- Job: hold down the outer ring of a ball bearing that carries a lifting screw's thrust in a robotic mower.
- Bearing: 10 × 19 × 5 mm, standing on a flat steel plate. The plate's top face and the screw's axis are the datum.
- Plate: 3 thick. M3 screws can be taken at (±9, ±9): the two at y = 9 in the plate's own threads, the two at y = -9 through clear holes in the threads of the motor under it.
- Screw: above the bearing it is 12.5 across up to 6 high, then 14 across. It turns at 100 rpm.
- A set screw in its side has its lower edge 8 above the plate and must stay reachable.
- Thrust: up to 120 N upward on this part. Downward thrust goes into the plate.
- The bearing should also be centred by this part, as the plate doesn't locate it.
- Inside a sealed body, lightly greased.
- 3,000 a year.

The bearing needs a round, true seat and a lip over its outer ring. Both come from one chucking on a lathe, so the cap is turned from aluminium bar and then drilled.

The seat is 19 across and 4.8 ± 0.05 deep, a little less than the bearing's width, with a 0.3 chamfer at the mouth to start it. Above it, 2.5 mm of metal remains round an opening of 17. That clears the 14 mm screw by 1.5 all round and leaves a lip of 1 mm over the outer ring. The ring's edge is rounded by about 0.3, so 0.7 mm of the lip bears on it. At 120 N the lip's pressure is 120 / (π × 17.7 × 0.7) = 3 N/mm².

The total height is 7.3. On a bearing of full width the top stands 5 + 2.5 = 7.5 above the plate, which keeps it 0.5 under the set screw.

The depth of the seat decides whether the cap clamps the ring. The bearing's width may be anything from 4.88 to 5, so in a seat 5 deep the ring could be up to 0.12 loose, and could shift and creep. At 4.8 ± 0.05 the lip always meets the ring first, and the rim stands 0.03 to 0.25 clear of the plate. The screws' whole pull then goes through the lip. They are tightened crosswise to 0.5 N·m, which gives about 4 × 0.5 / (0.2 × 0.003) = 3,300 N, or 85 N/mm² on the lip. The aluminium bears that easily, and it is far more than the thrust.

The four 3.2 holes lie on a radius of 12.7. With an outside diameter of 32 they have about 1.6 mm of metal on both sides. Each screw carries only 30 N of the thrust and is tightened lightly, so that is enough, and the cap stays small.

CAD program (FreeCAD, mm):

```python
"""Bearing cap. It clamps the outer ring of the lift screw's bearing to the plate."""

import FreeCAD as App
import Part
from FreeCAD import Vector

LIFT_BEARING_D = 19
LIFT_BEARING_W = 5
BEARING_GRIP = 0.2  # the seat is so much shallower, +-0.05, as the bearing may be 0.12 under its width
LIFT_EYE = 17
BEARING_CAP_D, BEARING_CAP_H = 32, 7.3
BEARING_CAP_SCREWS = [(x, y) for y in (-9, 9) for x in (-9, 9)]  # the first two go on into the motor, the others into the plate


def rod(x, y, z0, z1, d):
    """A plain cylinder: a pin, or a hole."""
    return Part.makeCylinder(d / 2, abs(z1 - z0), Vector(x, y, min(z0, z1)))


def washer(outer, inner, thickness):
    return rod(0, 0, 0, thickness, outer).cut(rod(0, 0, 0, thickness, inner))


cap = washer(BEARING_CAP_D, LIFT_EYE, BEARING_CAP_H)
cap = cap.cut(rod(0, 0, 0, LIFT_BEARING_W - BEARING_GRIP, LIFT_BEARING_D))
cap = cap.cut(Part.makeCone(LIFT_BEARING_D / 2 + 0.3, LIFT_BEARING_D / 2, 0.3))
for x, y in BEARING_CAP_SCREWS:
    cap = cap.cut(rod(x, y, 0, BEARING_CAP_H, 3.2))

result = cap.removeSplitter()
Part.show(result)
```
